- Shuts the underside of a soft swimmer's silicone body and anchors its four air tubes.
- Datum: main axis, z = 0 at the underside, body above.
- Body: flat face at z 1.5, 37 mm across, with a 28 mm opening. From z 4 to a ceiling at z 10.5, a 2.5 mm wall turned 13° from the y axis divides the opening into two air chambers.
- Tubes: 2 mm outside, 1 mm bore, at radius 4. All end at z 8.5.
- Those at 45° and 225° feed the two chambers.
- Those at 135° and 315° go on into 2.3 mm bores in the body, which start at z 4 in 5 mm bosses. The holes must meet within 0.3 mm.
- Air at 0.45 bar pushes down with 28 N; handling tugs at the tubes.
- Quantity: 5 a year, for fresh water.

Two things matter here: holding 28 N and lining up two tube holes that nobody can see during bonding.

For the first, a 36 mm flange bears on the body outside the 28 mm opening. That is 402 mm² of bond, at 0.07 MPa.

For the second, four lugs form two forks astride the dividing wall. They stand 9 mm from the axis with 0.15 mm of play on each face. At their far ends, 11 mm out, that allows 0.8° of turn, which moves a hole at radius 4 by under 0.06 mm. With the sideways play the error is about 0.2 mm.

Each tube is to be bonded over 7 mm. Two get most of that in the body's bosses. The two that end in the chambers have no boss above them, so 4 mm sleeves, with a shoulder inside, rise to z 9.5 round them. The tubes enter through a 12 mm well with a rib across it.

I cast it in silicone of Shore 40A. The mould parts at the flange's seat, and stepped pins form the bores.

The model, in build123d:

```python
"""Bottom closure. Its two sleeves anchor the tubes that feed the two air chambers. Its forks stop it both ways on the partition, so that the other two bores meet the body's."""

from build123d import *

HEEL_Z = 1.5
CLOSURE_D, WELL_D = 36, 12
WELL_RIB_T, WELL_RIB_H = 1.5, 1
CLOSURE_H, WELL_DEPTH, CLOSURE_EDGE = 4, 1.5, 0.8
LUG_AT, LUG_L, LUG_T, LUG_LEAD_IN = 9, 4, 2, 0.6  # two forks on the closure, as high as its sleeves, straddle the partition
BOND = 0.15  # film of fresh silicone in a seat, more than the moulds scatter
LEAD_IN = 0.4
TUBE_D = 2
CHANNEL_D = TUBE_D + 2 * BOND
FEED_CIRCLE_R, FEED_END_Z, FEED_WAY_D = 4, 8.5, 1.5  # each feed tube is bonded over 7 mm, up to a shoulder
SLEEVE_D, SLEEVE_TOP, SLEEVE_DRAFT = 4, 9.5, 1  # round the tubes that feed the two air chambers
LUG_H = SLEEVE_TOP - CLOSURE_H
FEED_ANGLES = (225, 135, 45, 315)  # the first and third feed the two air chambers
LOWER_CHAMBER_D = 28
PARTITION = 2.5
LOWER_SKEW = 13
ON_BASE = (Align.CENTER, Align.CENTER, Align.MIN)
UNDER_TOP = (Align.CENTER, Align.CENTER, Align.MAX)
LEFT, RIGHT = 1, -1


def turned_about_z(*points):
    """A round body from its corners, as (diameter, z)."""
    with BuildPart() as part:
        with BuildSketch(Plane.XZ):
            with BuildLine():
                Polyline(*[(diameter / 2, z) for diameter, z in points], close=True)
            make_face()
        revolve(axis=Axis.Z)
    return part.part


FEEDS = [Rot(0, 0, angle) * Pos(FEED_CIRCLE_R, 0, 0) for angle in FEED_ANGLES]
LOWER_FEEDS = FEEDS[::2]
LUGS = [Rot(0, 0, LOWER_SKEW) * Pos(side * (PARTITION / 2 + BOND + LUG_T / 2), end * LUG_AT, CLOSURE_H) for side in (LEFT, RIGHT) for end in (1, -1)]


def feed_bore(mouth_z, top_z):
    """A feed tube's seat with its lead-in and shoulder, and the air way beyond it."""
    return turned_about_z((0, mouth_z), (CHANNEL_D + 2 * LEAD_IN, mouth_z), (CHANNEL_D, mouth_z + LEAD_IN), (CHANNEL_D, FEED_END_Z),
                          (FEED_WAY_D, FEED_END_Z), (FEED_WAY_D, top_z), (0, top_z))


def closure_bores():
    return [feed * feed_bore(WELL_DEPTH, SLEEVE_TOP) for feed in FEEDS]


bores = closure_bores()
with BuildPart() as part:
    Cylinder(CLOSURE_D / 2, HEEL_Z, align=ON_BASE)
    Cylinder(LOWER_CHAMBER_D / 2 - BOND, CLOSURE_H, align=ON_BASE)
    Cylinder(WELL_D / 2, WELL_DEPTH, align=ON_BASE, mode=Mode.SUBTRACT)
    fillet(part.edges().group_by(Axis.Z)[0], CLOSURE_EDGE)
    chamfer(part.edges().sort_by(Axis.Z)[-1], LEAD_IN)
    with BuildSketch(Plane.XY.offset(CLOSURE_H)):
        with Locations(*LOWER_FEEDS):
            Circle(SLEEVE_D / 2)
    extrude(amount=SLEEVE_TOP - CLOSURE_H, taper=SLEEVE_DRAFT)
    with Locations(*LUGS):
        Box(LUG_T, LUG_L, LUG_H, align=ON_BASE)
    chamfer(part.edges().group_by(Axis.Z)[-1].filter_by(GeomType.LINE), LUG_LEAD_IN)
    with Locations((0, 0, WELL_DEPTH)):
        Box(WELL_RIB_T, WELL_D + 2 * CLOSURE_EDGE, WELL_RIB_H, align=UNDER_TOP)
    add(bores, mode=Mode.SUBTRACT)

result = part.part
```
